Rollers between the end wheels of a rubber track spread a cleaning robot's weight over the panel.

- The roller runs on the tips of the belt's teeth, with its axis 22 mm above them.
- The belt is 75 mm wide. A guide rib in its middle is 8 mm wide and stands 3.7 mm above the tooth tips.
- Room along the axis is 73 mm, centred on the rib.
- It turns on a fixed 10 mm axle with a 6000 bearing (10 × 26 × 8) flush at each end. The outer rings turn with the roller and must stay tight at 65 °C.
- Load 200 N; belt speed 0.32 m/s.
- Dust, sun and dew.
- 1,200 a year.

The axis height sets the diameter at 44 mm, and I use the full 73 mm of width to spread the load over the teeth. A groove 9 mm wide and 5 mm deep gives the rib 0.5 mm each side and 1.3 mm beneath.

The roller is turned from 6061-T6 and anodised black against wear and weather. A 24 mm bore runs right through to save weight. It leaves 5 mm of wall under the groove and a 1 mm shoulder behind each bearing.

Aluminium grows more than bearing steel: over 45 K a 26 mm seat opens by about 0.014 mm against the ring. I make the seats 0.015 mm undersize, which leaves only 0.001 mm of press at 65 °C. A 6000's outer ring may itself be 0.009 mm under 26 mm, and is then 0.008 mm loose, so the press alone doesn't keep the rings tight. I therefore also bond them into their seats with a medium-strength retaining compound, which cures while the seat is cold and tight and still binds ring to seat at 65 °C, yet lets a puller draw a worn bearing. Short chamfers lead the rings in. The outer corners are also chamfered, by 1 mm, to spare the belt.

CAD program (OpenSCAD, mm):

```openscad
/*
Road roller.

z runs along the axle, outward from the robot's middle; the middle of the belt's rib lies at z = 234.5.
*/

$fn = 96;
eps = 0.01;

LEAD_IN = 0.5;
TRACK_IN = 197;
TRACK_W = 75;
TRACK_MID = TRACK_IN + TRACK_W / 2;
RIB_W = 8;
GROOVE_W = RIB_W + 1;
ROLLER_D = 44;
ROLLER_W = TRACK_W - 2;
ROLLER_BORE = 24;
ROLLER_GROOVE_D = 34;
ROLLER_CHAMFER = 1;
B6000 = [10, 26, 8, 15.1];
ROLLER_PRESS = 0.015;  // heat takes nearly all of it, so the outer rings are also bonded in with retaining compound
ROLLER_SEAT_D = B6000[1] - ROLLER_PRESS;

module ring(bore, d, h) {  // cuts the groove for the rib
    difference() {
        cylinder(d = d, h = h, center = true);
        cylinder(d = bore, h = h + 2 * eps, center = true);
    }
}

// bearing seat with its lead-in, going down from a face at z = 0
module seat() {
    translate([0, 0, -B6000[2]])
        cylinder(d = ROLLER_SEAT_D, h = B6000[2] + eps);
    translate([0, 0, -LEAD_IN])
        cylinder(r1 = ROLLER_SEAT_D / 2, r2 = ROLLER_SEAT_D / 2 + LEAD_IN + eps, h = LEAD_IN + eps);
}

module roller() {
    difference() {
        hull() {
            cylinder(d = ROLLER_D, h = ROLLER_W - 2 * ROLLER_CHAMFER, center = true);
            cylinder(d = ROLLER_D - 2 * ROLLER_CHAMFER, h = ROLLER_W, center = true);
        }
        cylinder(d = ROLLER_BORE, h = ROLLER_W + 2 * eps, center = true);
        ring(ROLLER_GROOVE_D, ROLLER_D + 2, GROOVE_W);
        for (side = [0, 1])
            mirror([0, 0, side])
                translate([0, 0, ROLLER_W / 2])
                    seat();
    }
}

translate([0, 0, TRACK_MID])
    roller();
```
